- Closes the back of a 3U rack support: it ties the two rear ears together, stops the box from being pushed out and gives cables something to be tied to. Cooling air must still pass.
- Datum: x from the rack's centre, y from the back face of the ears (backward positive), z from 8.1 below the lower unit boundary.
- Ears: M5 screws at x ±232.55, z 14.45 and 46.2. The next rack screw up, at z 58.9, must stay free.
- Panel width: 482.6.
- Side rails: inner faces x ±222.5; their ledges have undersides at z 5, reach inward to x ±180 and end at y −2.
- Box: underside at z 8.5.
- Loads: a hand push from the box, and the weight of cables.
- Dry room, black finish; 3,000 a year.

An angle is stiff across the 465 mm between screws and offers two edges for ties. It is 1.5 mm DC01, punched on the turret, bent once and coated black.

The upright leg spans the full 482.6 mm and rises from z 8.5 to 52.15, which stops the box and stays below the screw at 58.9. The flat leg reaches forward under the ledges with 0.5 mm between. It is 438 mm long and ends 3.5 mm short of the side rails' inner faces.

Air passes through 25 mm holes at 29.5 mm pitch, fifteen in the upright leg and thirteen in the flat one. Three 30 × 4 mm tie slots lie along each free edge. The narrowest metal between a slot and a hole is 2 mm, more than the sheet's thickness, so the punch does not tear it. The ledges cover part of the two end holes in the flat leg.

CAD program (OpenSCAD, mm):

```openscad
// Cable plate. An angle whose upright leg lies on the back of the rear ears, y = 0.

$fn = 96;

T = 1.5;
R = T;  // inside bend radius
CORNER = 3;
PLAY = 0.5;  // between nested lips and ledges, for two bends' tolerance and two coats of powder
BRACE_HEIGHT = 5;
REAR_FOOT = BRACE_HEIGHT;  // underside of the ledge
FRONT_FOOT = REAR_FOOT + T + PLAY;
U = 44.45;
PANEL_WIDTH = 482.6;
PANEL_GAP = 0.4;  // from a panel's edge to the boundary of its units
RACK_HOLE_X = 465.1 / 2;
EAR_BOTTOM = FRONT_FOOT + T;  // level with the top of the front ledges, so that the equipment stands on the rack's grid
BOUNDARY = EAR_BOTTOM - PANEL_GAP;  // lower boundary of the three units
PLATE_TOP = BOUNDARY + U - PANEL_GAP;
EAR_SLOT = [8, 6.5];  // the same as in the ears
REAR_SLOT_Z = [for (i = [0:1], z = [6.35, 38.1]) BOUNDARY + z + U * i];
PLATE_LEG = 44;  // the flat leg; the upright one ends with the first unit, clear of the rack screw above it
PLATE_FOOT = REAR_FOOT - T - PLAY;  // the flat leg passes under the ledges
PLATE_FLAT_LENGTH = 438;  // between the rear rails
CABLE_HOLE = 25;
CABLE_PITCH = 29.5;
CABLE_HOLE_X = [for (i = [-7:7]) CABLE_PITCH * i];
FLAT_HOLE_X = [for (i = [1:len(CABLE_HOLE_X) - 2]) CABLE_HOLE_X[i]];  // the flat leg lacks the two end holes
CABLE_HOLE_AT = 21;  // from the free edge, on both legs
TIE_SLOT = [30, 4];
TIE_SLOT_X = [for (i = [1:6:len(CABLE_HOLE_X) - 1]) CABLE_HOLE_X[i]];
TIE_SLOT_AT = 4.5;
SIDES = [-1, 1];
PLATE_BOLTS = [for (side = SIDES, i = [0:1]) [side * RACK_HOLE_X, REAR_SLOT_Z[i]]];
EPS = 0.01;

function arc(centre, r, from, to, steps = $fn / 4) =
    [for (i = [0:steps])
        let (a = from + (to - from) * i / steps)
        centre + r * [cos(a), sin(a)]];

module rounded_rect(size) {
    offset(r = CORNER) offset(delta = -CORNER) square(size);
}

module slot(size) {
    hull()
        for (side = SIDES)
            translate([side * (size[0] - size[1]) / 2, 0]) circle(d = size[1]);
}

// cable holes and tie slots, with the leg's free edge on y = 0
module openings(holes) {
    for (x = holes)
        translate([x, CABLE_HOLE_AT]) circle(d = CABLE_HOLE);
    for (x = TIE_SLOT_X)
        translate([x, TIE_SLOT_AT]) square(TIE_SLOT, center = true);
}

module face() {
    translate([0, T, 0])
        rotate([90, 0, 0])
            linear_extrude(T)
                difference() {
                    translate([-PANEL_WIDTH / 2, EAR_BOTTOM])
                        rounded_rect([PANEL_WIDTH, PLATE_TOP - EAR_BOTTOM]);
                    for (p = PLATE_BOLTS)
                        translate(p) slot(EAR_SLOT);
                    translate([0, PLATE_TOP]) mirror([0, 1]) openings(CABLE_HOLE_X);
                }
}

// section of the bend and the flat leg, in y and z
module heel_section() {
    bend = [-R, PLATE_FOOT + T + R];
    free_edge = T - PLATE_LEG - EPS;
    polygon(concat(
        [[T, EAR_BOTTOM + EPS]],
        arc(bend, R + T, 0, -90),
        [[free_edge, PLATE_FOOT], [free_edge, PLATE_FOOT + T]],
        arc(bend, R, -90, 0),
        [[0, EAR_BOTTOM + EPS]]
    ));
}

// outline from above, rounded at the free edge only
module heel_plan() {
    translate([0, T - PLATE_LEG])
        difference() {
            translate([-PLATE_FLAT_LENGTH / 2, 0])
                rounded_rect([PLATE_FLAT_LENGTH, PLATE_LEG + CORNER + EPS]);
            openings(FLAT_HOLE_X);
        }
}

module heel() {
    intersection() {
        rotate([90, 0, 90])
            linear_extrude(PLATE_FLAT_LENGTH + 2 * EPS, center = true)
                heel_section();
        translate([0, 0, PLATE_FOOT - EPS])
            linear_extrude(EAR_BOTTOM - PLATE_FOOT + 3 * EPS)
                heel_plan();
    }
}

union() {
    face();
    heel();
}
```
